- Covers the rear part of a strip of lamps under a drone and spreads their light downward.
- Datum: frame centre, X forward, heights from the floor. The plate above is 3 mm thick, Z 6 to 9.
- The lamp strip is 9 mm wide and 0.8 mm thick, from X -13 to 129.5. It lies in a channel 1.5 mm deep in the plate's underside, and only the covers hold it up.
- The plate has through slots at X 0 and X 86 on both sides, 7 mm long, between 3.9 and 6.3 mm from the centreline.
- A second cover continues from X 92; the strip runs on into it.
- Nearby screw heads reach down to Z 4.35; stay no lower.
- Grass, grit and hard landings. 5,000 a year.

Depth is scarce: only 1.65 mm below the plate. The cover ends at Z 4.4 with a 1 mm floor, which leaves 1.3 mm under the strip for the lamps. Natural PP spreads the light and bends without cracking, so hooks can be moulded in.

The trough runs from X -20 to 91.9, is 12.4 mm wide at the plate, and is open toward the next cover. Its long sides lean in by 8 degrees.

Four hooks rise through the plate's slots and catch its top face by 0.4 mm. Each is a strip of the side wall, freed by a 1.2 mm slit at either end. It flexes over about 3.8 mm, so the strain is 1.5 x 1 x 0.4 / 3.8² = 4 %, fine in PP for rare use.

Pairs of narrow rests at four places hold the strip up in its channel, away from the lamps.

The part in CadQuery (millimetres):

```python
"""Light bar cover."""

import math
import cadquery as cq

PLATE_T = 3
Z_ARM = 9
Z_BOTTOM = Z_ARM - PLATE_T
DRAFT = 1
SNAP_PLAY = 0.2
BAR_W = 9
BAR_T = 0.8
BAR_SUNK = 1.5
Z_BAR = Z_BOTTOM + BAR_SUNK  # the bar is let into the bottom plate, and its covers lie no lower than the screw heads
COVER_FROM = -20
COVER_SEAM = 92
COVER_HALF = 6.2
COVER_Z = 4.4
COVER_WALL = 1
COVER_TAPER = 8
BAR_HOOKS = (0, 86)
CLIP_W = 4.6
CLIP_SLIT = 1.2
CLIP_BARB = 0.4
CLIP_Z = Z_ARM + SNAP_PLAY
BAR_RESTS = (-9, 12, 44, 76)


def drafted(x0, x1, half, depth, angle):
    """A block hanging from the bottom plate whose sides lean in by the angle."""
    return (
        cq.Workplane("XY", origin=((x0 + x1) / 2, 0, Z_BOTTOM))
        .rect(x1 - x0, 2 * half)
        .extrude(-depth, taper=angle)
    )


def clip_slits(hooks):
    low = CLIP_SLIT / 2
    high = low + 8 * math.tan(math.radians(DRAFT))
    slits = cq.Workplane("XZ")
    for hook in hooks:
        for way in (1, -1):
            x = hook + way * (CLIP_W + CLIP_SLIT) / 2
            slit = (
                cq.Workplane("XZ", origin=(x, 0, COVER_Z + COVER_WALL))
                .polyline([(-low, 0), (low, 0), (high, 8), (-high, 8)])
                .close()
                .extrude(10, both=True)
            )
            slits = slits.add(slit)
    return slits.combine()


def cover_room(start, end):
    """The hollow of a light cover, open at the end toward the other cover."""
    return drafted(
        start + COVER_WALL,
        end + 3 - COVER_WALL,
        COVER_HALF - COVER_WALL,
        Z_BOTTOM - COVER_Z - COVER_WALL,
        COVER_TAPER,
    )


start = COVER_FROM
end = COVER_SEAM - 0.1

floor, inner = COVER_Z + COVER_WALL, COVER_HALF - COVER_WALL
part = (
    drafted(start - 3, end + 3, COVER_HALF, Z_BOTTOM - COVER_Z, COVER_TAPER)
    .intersect(drafted(start, end, 10, Z_BOTTOM - COVER_Z, DRAFT))
    .cut(cover_room(start, end))
)

rest = [
    (3.2, floor),
    (inner + 0.2, floor),
    (inner + 0.2, Z_BOTTOM),
    (BAR_W / 2, Z_BOTTOM),
    (BAR_W / 2, Z_BAR - BAR_T),
    (3.2, Z_BAR - BAR_T),
]
hook = [
    (inner, Z_BOTTOM),
    (COVER_HALF, Z_BOTTOM),
    (COVER_HALF + 0.05, CLIP_Z),
    (COVER_HALF + 0.1 + CLIP_BARB, CLIP_Z),
    (COVER_HALF + 0.1 + CLIP_BARB, CLIP_Z + 0.3),
    (COVER_HALF - 0.1, CLIP_Z + 1.5),
    (inner + 0.1, CLIP_Z + 1.5),
]
for hand in (1, -1):
    for x in BAR_RESTS:  # the light bar lies on these
        part = part.union(
            cq.Workplane("YZ", origin=(x, 0, 0))
            .polyline([(hand * y, z) for y, z in rest])
            .close()
            .extrude(0.5, both=True)
        )
    for x in BAR_HOOKS:
        part = part.union(
            cq.Workplane("YZ", origin=(x, 0, 0))
            .polyline([(hand * y, z) for y, z in hook])
            .close()
            .extrude(CLIP_W / 2, both=True)
        )

result = part.cut(clip_slits(BAR_HOOKS))
```
